Each of a drone's four rotor arms comes off by hand at the end of a boom tube with a 20 mm bore and 22 mm outside; this is the fixed half of that joint, and 600 are needed a year. From the tube's end face outward, the arm's 19.95 mm pilot enters from 20 mm down to 4 mm, its shoulder stops at 20 mm, a 3 mm key stands out on top at 16.5 mm, and a loose ring nut with an M26 × 1 thread grips from 8 to 19 mm. A 15.8 mm round connector sits from 12 mm inside the tube to 2 mm outside it, and a 2 mm pin at the bottom, 10 mm inside, fixes the angle. The rotor pulls up with 60 N, 315 mm from the tube's end.

Round fits, a fine thread and 600 pieces a year make this a turned part, in 6061-T6 bar, anodised against wear and weather.

A 19.9 mm spigot, 22 mm long, is bonded into the tube, and a 28 mm flange stops against its end. Outside the flange comes the M26 × 1 thread, with a 24.4 mm relief behind it.

The 20 mm bore guides the arm's pilot over 15 mm and its mouth is chamfered. Further in, the bore narrows to 16 mm for the connector.

At the tube's end the rotor gives 60 N × 315 mm = 18.9 N·m. The spigot's section modulus is 450 mm³, so it sees 42 MPa. The edge of the pin hole, at the bottom where bending is greatest, sees about three times that, 126 MPa, which is still under half of the 276 MPa at which 6061-T6 yields.

A 3.1 mm slot, open at the end, takes the key on top. The 2.05 mm pin hole is drilled opposite, so slot and pin together keep the rotor upright.

The model, in CadQuery:

```python
"""Collar socket. z runs outward from the tube's end face, and x points up."""

import cadquery as cq

BOOM_D = 22
CLOCK_HOLE = 2.05
SOCKET_PIN_Z = -10
COLLAR_THREAD = 26
COLLAR_BORE = 16
COLLAR_KEY_Z = 16.5
KEY_SLOT = 3.1
SOCKET = ((18.9, -22), (19.9, -21.5), (19.9, 0), (28, 0), (28, 5), (24.4, 5), (24.4, 8), (COLLAR_THREAD, 8), (COLLAR_THREAD, 19.3), (24.6, 20))
SOCKET_BORE = ((21, 20), (20, 19.5), (20, 3), (COLLAR_BORE, 3))


def turned(*profile):
    """A profile of (diameter, z) revolved about z."""
    return cq.Workplane("XZ").polyline([(d / 2, z) for d, z in profile]).close().revolve(360, (0, 0), (0, 1))


key_slot = (
    cq.Workplane("YZ")
    .center(0, COLLAR_KEY_Z + 4.5)
    .slot2D(10 + KEY_SLOT, KEY_SLOT, 90)
    .extrude(20)
)
clock_hole = cq.Workplane("YZ", origin=(0, 0, SOCKET_PIN_Z)).circle(CLOCK_HOLE / 2).extrude(-BOOM_D)

result = (
    turned((COLLAR_BORE, SOCKET[0][1]), *SOCKET, *SOCKET_BORE)
    .cut(key_slot)
    .cut(clock_hole)
)
```
